Mains parts on the inside of a steriliser's rear panel sit below a vessel and its pipe joints, and this hood must keep drips off them. Taking the panel's inner face, its centre line and its lower edge as datum, a circuit board spans 90 mm left to 40 mm right and reaches 140 mm up; a relay on its heat sink spans 55 to 135 mm right, reaches 150 mm up and stands 73 mm off the panel; a contactor's top lies 202 mm up, and its tabs end 57 mm off the panel. The vessel's insulation hangs down to 240 mm, from 42 mm off the panel outward. The panel is 1 mm stainless sheet and its outside stays in view; air round the hood is warm and damp, and 2,000 hoods are needed a year.

There are only 38 mm between the contactor's top and the insulation, so the hood has to be a thin, shallow roof. One strip of 1 mm stainless 304 does it, laser-cut and folded once through 80°. That leaves a roof that falls 10° away from the panel, so drips run to the front edge and not back to the wall.

The roof is 240 mm wide, for parts that span 225 mm. It ends about 89 mm off the panel, 16 mm beyond the relay, and drops by some 16 mm on the way.

A lap 15 mm high lies flat against the panel above the fold. It takes a row of spot welds, which need no screw heads on the visible side. The same grade as the panel welds to it readily and needs no paint in the damp.

CAD program (OpenSCAD, mm):

```openscad
// Drip hood. The origin is the fold's corner on the panel's inner face, at the middle of the hood's width:
// 20 mm right of the panel's centre line and 235 mm above its lower edge. X points right, Y up, Z off the panel.

$fn = 96;

SKIN = 1;
HOOD_W = 240;
HOOD_REACH = 90;
HOOD_LAP = 15;
HOOD_FALL = 10;

function polar(r, angle) = [r * cos(angle), r * sin(angle)];

function arc(centre, r, from, to) =
    let (steps = ceil($fn * abs(to - from) / 360))
    [for (i = [0:steps]) centre + polar(r, from + (to - from) * i / steps)];

// The section of a sheet, bent at an inner radius of one thickness;
// lap and reach run to the corner on its middle plane.
module folded(lap, reach, fall, t) {
    edge = polar(reach, 90 + fall) + [0, t / 2];
    across = polar(t / 2, 180 + fall);
    bend = [1.5 * t * tan((90 - fall) / 2), 2 * t];

    polygon(concat(
        [[lap, 0]],
        arc(bend, 2 * t, 270, 180 + fall),
        [edge + across, edge - across],
        arc(bend, t, 180 + fall, 270),
        [[lap, t]]
    ));
}

rotate([90, 0, 90])
    linear_extrude(height = HOOD_W, center = true)
        folded(HOOD_LAP, HOOD_REACH, HOOD_FALL, SKIN);
```
